This bracket joins a robot's forearm to its gripper. Take the wrist axis and the forearm's left face as datum: x toward the jaws, z up, mm. An M3 screw on the axis draws the bracket against that face. A brace bolts on in a plane 4 mm further left, by an M3 screw at x = 21.5, z = 24, with a 2.4 mm peg at x = 22.4, z = 19.7. The gripper's plate rests at z = -3 between x = 34.5 and 41.5, its middle 15 mm right of the datum face. It has M3 holes at x = 38, 10.5 either side of that middle, and seats for 2.4 mm pegs 15.5 either side. A jam loads the jaws with 5.8 N, 113 mm ahead of the axis. The main arm swings close behind, so stay within 7 mm behind the axis; 100 a year, indoors.

The forearm and brace meet upright faces while the gripper needs a level one, so the bracket is an angle: a 3 mm cheek and a 3 mm floor. It is solid PLA, printed on the cheek's outer face so that its two 3.2 mm screw holes stand upright and come out round.

A boss 11 mm across and 1 mm high is the only contact with the forearm, so the wrist screw draws it tight on a defined face. The seat for the brace's peg is 2.7 mm across and fixes the brace's angle.

The floor widens toward the front, where the gripper sits, and has two pegs and two 3.4 mm holes. A jam twists it with about 5.8 × 92 = 534 N mm. Across the 21 mm that join it to the cheek, that gives 3 × 534/(21 × 3²) = 8.5 MPa, low for PLA.

The cheek ends 6 mm behind the wrist axis to clear the main arm. It also has a spare 2.5 mm hole.

The model, in FreeCAD:

```python
"""Wrist bracket. x and z start at the wrist axis; y points left, and the forearm's left face lies at y = 22.5."""

import math
import FreeCAD as App
import Part
from FreeCAD import Vector


def polar(length, angle, start=(0, 0)):
    return (start[0] + length * math.cos(math.radians(angle)), start[1] + length * math.sin(math.radians(angle)))


def bearing(a, b):
    return math.degrees(math.atan2(b[1] - a[1], b[0] - a[0]))


def knee(a, from_a, b, from_b):
    """The pin that lies from_a from a and from_b from b, left of the line a-b."""
    span = math.dist(a, b)
    return polar(from_a, bearing(a, b) + math.degrees(math.acos((from_a**2 + span**2 - from_b**2) / (2 * from_a * span))), a)


def turned(point, angle, start=(0, 0)):
    return polar(math.hypot(*point), bearing((0, 0), point) + angle, start)


M3_CLEAR = 3.4
LEAD_IN = 0.3
BUSH_BORE = 3.2
BUSH_FLANGE_T = 1
KEY_D, KEY_H, KEY_R, KEY_PLAY = 2.4, 1.2, 4.4, 0.3  # pegs that place and clock the printed pieces
SHOULDER, FOOT = (52, 67), (-9, 70)
ARM_T = 5
CHEEK_T = 3
ARM_Y = 28.5
FOREARM_Y = ARM_Y - ARM_T - BUSH_FLANGE_T
CHEEK_Y = FOREARM_Y + BUSH_FLANGE_T + CHEEK_T
ARM_L = 140
ARM_ANGLE = 122
FOREARM_L = 110
TAIL_L = 56
REAR_LINK_L = 160
UPPER_LINK_L = 108
UPRIGHT_L = 35
ELBOW = polar(ARM_L, ARM_ANGLE, SHOULDER)
TAIL = knee(FOOT, REAR_LINK_L, ELBOW, TAIL_L)
FOREARM_ANGLE = bearing(TAIL, ELBOW)
WRIST = polar(FOREARM_L, FOREARM_ANGLE, ELBOW)
HAND_TILT, CHEEK_SCREW, CHEEK_SPARE_HOLE = 5, (21.5, 24), (1, 10.5)
CHEEK_BACK, CHEEK_FRONT, CHEEK_TOP, FLOOR_Z, FLOOR_T = -6, 31, 31, -6, 3
FLOOR_BACK, FLOOR_RIGHT, WRIST_BOSS_D = 10, -11, 11
UPRIGHT_FOOT = turned(CHEEK_SCREW, -HAND_TILT, WRIST)
UPRIGHT_HEAD = knee(ELBOW, UPPER_LINK_L, UPRIGHT_FOOT, UPRIGHT_L)
UPRIGHT_ANGLE = bearing(UPRIGHT_FOOT, UPRIGHT_HEAD)
GRIP_Y = 7.5
BAR_X = 38
BAR_SIZE = (7, 41, 6.5)
BAR_SCREW_PITCH = 21
FLOOR_PEG_PITCH = 31
PLATE_Z = FLOOR_Z + FLOOR_T


def pin_row(middle, count, pitch, turn=0):
    return [polar((k - (count - 1) / 2) * pitch, turn, middle) for k in range(count)]


FLOOR_PEGS = pin_row((BAR_X, GRIP_Y), 2, FLOOR_PEG_PITCH, 90)


def locating_peg(x, y, z):
    shank = Part.makeCylinder(KEY_D / 2, KEY_H - LEAD_IN, Vector(x, y, z))
    tip = Part.makeCone(KEY_D / 2, KEY_D / 2 - LEAD_IN, LEAD_IN, Vector(x, y, z + KEY_H - LEAD_IN))
    return shank.fuse(tip)


def cheek_point(point):
    return Vector(point[0], CHEEK_Y, point[1])


def line(a, b):
    return Part.LineSegment(cheek_point(a), cheek_point(b)).toShape()


def arc(a, b, radius):
    """The short arc from a to b that bulges to the right of the line a-b."""
    rise = radius - math.sqrt(radius**2 - (math.dist(a, b) / 2) ** 2)
    top = polar(rise, bearing(a, b) - 90, ((a[0] + b[0]) / 2, (a[1] + b[1]) / 2))
    return Part.Arc(cheek_point(a), cheek_point(top), cheek_point(b)).toShape()


def cross_pin(diameter, point, y, length):
    """A cylinder along y that starts at y and runs to the left."""
    return Part.makeCylinder(diameter / 2, length, Vector(point[0], y, point[1]), Vector(0, 1, 0))


front, inner = BAR_X + BAR_SIZE[0] / 2, CHEEK_Y - CHEEK_T

crown, brow, nape = (17, CHEEK_TOP), (CHEEK_FRONT, 19), (CHEEK_BACK, 8)
corner_r = -CHEEK_BACK
heel_back, heel_floor = (CHEEK_BACK, FLOOR_Z + corner_r), (CHEEK_BACK + corner_r, FLOOR_Z)
outline = Part.Wire([
    line(nape, heel_back),
    arc(heel_back, heel_floor, corner_r),
    line(heel_floor, (CHEEK_FRONT, FLOOR_Z)),
    line((CHEEK_FRONT, FLOOR_Z), brow),
    arc(brow, crown, 13),
    arc(crown, nape, 23),
])
cheek = Part.Face(outline).extrude(Vector(0, -CHEEK_T, 0))

# the wrist's screw draws the forearm tight on this boss
boss = cross_pin(WRIST_BOSS_D, (0, 0), FOREARM_Y, inner - FOREARM_Y)
bracket = cheek.fuse(boss)
for diameter, point in ((BUSH_BORE, (0, 0)), (BUSH_BORE, CHEEK_SCREW), (2.5, CHEEK_SPARE_HOLE)):
    bracket = bracket.cut(cross_pin(diameter, point, FOREARM_Y - 1, CHEEK_Y - FOREARM_Y + 2))

# seat of the brace's peg
seat = polar(-KEY_R, UPRIGHT_ANGLE + HAND_TILT, CHEEK_SCREW)
seat_depth = KEY_H + KEY_PLAY
bracket = bracket.cut(cross_pin(KEY_D + KEY_PLAY, seat, CHEEK_Y - seat_depth, seat_depth + 1))

corners = [(FLOOR_BACK, CHEEK_Y), (FLOOR_BACK, inner), (CHEEK_FRONT + 1, FLOOR_RIGHT), (front, FLOOR_RIGHT), (front, CHEEK_Y)]
floor_outline = Part.makePolygon([Vector(x, y, FLOOR_Z) for x, y in corners + corners[:1]])
floor = Part.Face(floor_outline).extrude(Vector(0, 0, FLOOR_T))
for x, y in pin_row((BAR_X, GRIP_Y), 2, BAR_SCREW_PITCH, 90):
    floor = floor.cut(Part.makeCylinder(M3_CLEAR / 2, FLOOR_T + 2, Vector(x, y, FLOOR_Z - 1)))

pegs = [locating_peg(x, y, PLATE_Z) for x, y in FLOOR_PEGS]

result = bracket.multiFuse([floor] + pegs).removeSplitter()
Part.show(result)
```
